This is the nose of a cart tug: a shell over the steering gear that carries the sensors. Datum: steering axis on the floor, y rearward.

It stands on the deck at z 341, between y -68 and the hood's edge at y 58, 594 mm wide, with its top at z 535. M6 tabs wait behind it at z 365: x ±96 in front, y -27 at the sides. The shell is lowered over a 28 mm shaft with a 14.5 mm plug beside it; later a 46 mm post turns there. A hoop of 3 mm steel is welded under the top's rear edge; its two legs, at x ±222, are screwed to the deck.

Openings in front: range windows 58 × 15 at z 455.5, x 172.5, 240.5, -141 and -209; a stereo camera 134 × 14 at (5, 485); 13 mm lenses at (±242, 410). Sides: 12 mm sensors at y -1, z 410. On top: displays at (±138, 3). More sensors look out diagonally at the upper corners, under a plastic fascia; keep the sheet away there above z 497, and z 465 at the outermost corner. It gets bumped. 150 a year.

Front, sides and top come from one blank of 1.5 mm DC01, so the sensors' openings are all laser-cut in one setting and keep their places to each other. A moulded shell this size would not pay for its tool at 150 a year.

The front turns into the sides over a 20 mm outside radius, which takes bumps better than a sharp fold. The top is folded from the front over the middle 316 mm only. Outside that, the upper corners are cut away for the diagonal sensors. This also keeps the top fold away from the side bends, so there are no three-way corners to weld. The sides thus don't hold the top: the hoop carries its rear edge when someone leans on it.

The top has a 65 mm hole. With an edge grommet it still leaves about 17 mm beside the bare shaft, enough for the 14.5 mm plug. Holes of 7 mm for the M6 bolts allow for the scatter of the tabs. The rear edge ends at y 54, a 4 mm seam to the hood. The shell is powder coated yellow, but stays bare inside round the 4.5 mm hole in its left side, where the earth wire's terminal must touch metal.

CAD program (CadQuery, mm):

```python
"""Front cover. Front, two sides and top from one blank; its upper corners are cut away under the fascia's wings."""

import math
import cadquery as cq

BODY_HALF, TOP = 297, 535  # hood and front cover
EDGE_BREAK = 0.3
DECK_Z, DECK_T = 335, 6
DECK_TOP = DECK_Z + DECK_T
TAB_HOLE = 24
SKIN = 1.5
COVER_FRONT, COVER_REAR, COVER_CORNER, COVER_HOLE, COVER_NECK = -68, 54, 20, 65, 158
COVER_BOLT_Y, COVER_BOLT_X, SIDE_SENSOR, EARTH_STUD = -27, 96, (-1, 410), (6, 362)
FASCIA_T = 4
FASCIA_FRONT = COVER_FRONT - FASCIA_T
WING_X = 170
WING_ANGLE = 42
WING_REAR = 49
WING_WALL = 10
WINDOW = (58, 15)
WINDOW_PITCH = 68
WINDOW_Z = 455.5
CORNER_S = 96
WINDOW_X = {1: 206.5, -1: -175}
WING_SCREWS = {1: [(114, 520), (114, 460)], -1: [(-114, 520), (-114, 474)]}
HOLDER_SCREWS, HOLDER_SCREW_Z = {1: (149, 173, 193, 217), -1: (-129, -155, -195, -221)}, 420
CORNER_SCREWS, CORNER_SCREW_D = (-49, -25, 0, 25), 28.5
CENTRE_SCREWS = [(s * 93, z) for s in (1, -1) for z in (523, 471)]
DEPTH_AT = (5, 485)
DEPTH_SCREWS = (-36, -18, 37, 55)
DEPTH_SCREW_Z = 463
FISHEYE_X = 242
FISHEYE_Z = 410
BEZEL_SCREWS = [(-6, 9), (6, -9), (11.5, 11.5), (-11.5, -11.5)]
PILOT_HOLE = (-47, 391)
LED_X = 138
LED_Y = 3
LED_POST = 22
EAR_OUT = 7
UNITS = {  # place, case (x, y, height)
    "Sensor hub": ((74, 10, TOP - SKIN), (76, 44, 26)),  # it hangs under the front cover's top
}
SIDES = (1, -1)


def sin(a):
    return math.sin(math.radians(a))


def cos(a):
    return math.cos(math.radians(a))


def diagonal(s, d, hand=1):
    """A point of the plan: s along a wing's slanted face, d behind it."""
    return hand * (WING_X + s * cos(WING_ANGLE) - d * sin(WING_ANGLE)), FASCIA_FRONT + s * sin(WING_ANGLE) + d * cos(WING_ANGLE)


def unit_screws(name):
    (x, y, _), (_, width, _) = UNITS[name]
    return [(x + s * (width / 2 + EAR_OUT), y) for s in SIDES]


def bezel_screws(hand):
    return [(hand * FISHEYE_X + x, FISHEYE_Z + z) for x, z in (BEZEL_SCREWS if hand > 0 else [(-z, x) for x, z in BEZEL_SCREWS])]


CORNER_SCREW_AT = [diagonal(CORNER_S + s, CORNER_SCREW_D, hand) for hand in SIDES for s in CORNER_SCREWS]
LED_SCREW_AT = [(hand * LED_X + s * LED_POST, LED_Y) for hand in SIDES for s in SIDES]
FASCIA_SCREW_AT = CENTRE_SCREWS + WING_SCREWS[1] + WING_SCREWS[-1]

t, half, low, high = SKIN, BODY_HALF, 465, 497
top = cq.Workplane("XY", origin=(0, 0, TOP))
face = cq.Workplane("XZ", origin=(0, COVER_FRONT, 0))
side = cq.Workplane("YZ", origin=(half, 0, 0))

# front and sides
bend_x, bend_y = half - COVER_CORNER, COVER_FRONT + COVER_CORNER
cover = (
    cq.Workplane("XY", origin=(0, 0, DECK_TOP))
    .moveTo(-half, COVER_REAR)
    .lineTo(-half, bend_y)
    .tangentArcPoint((-bend_x, COVER_FRONT), relative=False)
    .lineTo(bend_x, COVER_FRONT)
    .tangentArcPoint((half, bend_y), relative=False)
    .lineTo(half, COVER_REAR)
    .lineTo(half - t, COVER_REAR)
    .lineTo(half - t, bend_y)
    .tangentArcPoint((bend_x, COVER_FRONT + t), relative=False)
    .lineTo(-bend_x, COVER_FRONT + t)
    .tangentArcPoint((-half + t, bend_y), relative=False)
    .lineTo(-half + t, COVER_REAR)
    .close()
    .extrude(TOP - 2 * t - DECK_TOP)
)

# upper corners
for s in SIDES:
    corner = [(COVER_NECK, TOP), (COVER_NECK, high), (185, high), (bend_x - 4, low), (half + 1, low), (half + 1, TOP)]
    cover = cover.cut(
        cq.Workplane("XZ", origin=(0, bend_y, 0))
        .polyline([(s * x, z) for x, z in corner])
        .close()
        .extrude(COVER_CORNER + 1)
    )
cover = cover.cut(
    side.polyline([(bend_y, TOP), (bend_y, low), (bend_y + 4, low), (30, high), (WING_REAR + 0.2, high), (WING_REAR + 0.2, TOP)])
    .close()
    .extrude(-2 * half)
)

# top and its bend
neck = (
    cq.Workplane("YZ", origin=(-COVER_NECK, 0, 0))
    .moveTo(COVER_FRONT + 10, TOP)
    .lineTo(COVER_FRONT + 2 * t, TOP)
    .tangentArcPoint((COVER_FRONT, TOP - 2 * t), relative=False)
    .lineTo(COVER_FRONT, TOP - 10)
    .lineTo(COVER_FRONT + t, TOP - 10)
    .lineTo(COVER_FRONT + t, TOP - 2 * t)
    .tangentArcPoint((COVER_FRONT + 2 * t, TOP - t), relative=False)
    .lineTo(COVER_FRONT + 10, TOP - t)
    .close()
    .extrude(2 * COVER_NECK)
)
edge = [(COVER_NECK, COVER_FRONT + 10), diagonal(8, WING_WALL + 3), (half - 6, COVER_REAR)]
panel = top.polyline([*edge, *[(-x, y) for x, y in edge[::-1]]]).close().extrude(-t)
cover = cover.union(neck).union(panel)

# windows
cover = cover.cut(face.center(*DEPTH_AT).rect(134, 14).extrude(-t).edges("|Y").fillet(2))
for s in SIDES:
    for x in (WINDOW_X[s] - WINDOW_PITCH / 2, WINDOW_X[s] + WINDOW_PITCH / 2):
        cover = cover.cut(face.center(x, WINDOW_Z).rect(*WINDOW).extrude(-t).edges("|Y").fillet(1))

# break the outline and windows on both faces, but not the edges across the sheet or along its bends
unbroken = (t, low - DECK_TOP, 2 * COVER_NECK)
cover = (
    cover.edges()
    .filter(lambda e: all(abs(e.Length() - length) > 0.01 for length in unbroken))
    .chamfer(EDGE_BREAK)
)

# holes in the top
cover = (
    cover.copyWorkplane(top)
    .pushPoints([(0, 0)]).circle(COVER_HOLE / 2).cutBlind(-t)
    .pushPoints(CORNER_SCREW_AT + LED_SCREW_AT).circle(3.4 / 2).cutBlind(-t)
    .pushPoints([(s * LED_X, LED_Y) for s in SIDES]).circle(14 / 2).cutBlind(-t)
    .pushPoints(unit_screws("Sensor hub")).circle(4 / 2).cutBlind(-t)  # for flush clinch studs
)

# holes in the front
small = [(x, HOLDER_SCREW_Z) for s in SIDES for x in HOLDER_SCREWS[s]] + [(x, DEPTH_SCREW_Z) for x in DEPTH_SCREWS] + [PILOT_HOLE]
cover = (
    cover.copyWorkplane(face)
    .pushPoints([(s * COVER_BOLT_X, DECK_TOP + TAB_HOLE) for s in SIDES]).circle(7 / 2).cutBlind(-t)
    .pushPoints(FASCIA_SCREW_AT).circle(4.2 / 2).cutBlind(-t)
    .pushPoints(small).circle(3.4 / 2).cutBlind(-t)
    .pushPoints(bezel_screws(1) + bezel_screws(-1)).circle(2.9 / 2).cutBlind(-t)
    .pushPoints([(s * FISHEYE_X, FISHEYE_Z) for s in SIDES]).circle(13 / 2).cutBlind(-t)
)

# holes through both sides, and the earth stud's in one
cover = (
    cover.copyWorkplane(side)
    .pushPoints([(COVER_BOLT_Y, DECK_TOP + TAB_HOLE)]).circle(7 / 2).cutBlind(-2 * half)
    .pushPoints([SIDE_SENSOR]).circle(12 / 2).cutBlind(-2 * half)
    .pushPoints([EARTH_STUD]).circle(4.5 / 2).cutBlind(-t)
)

result = cover
```
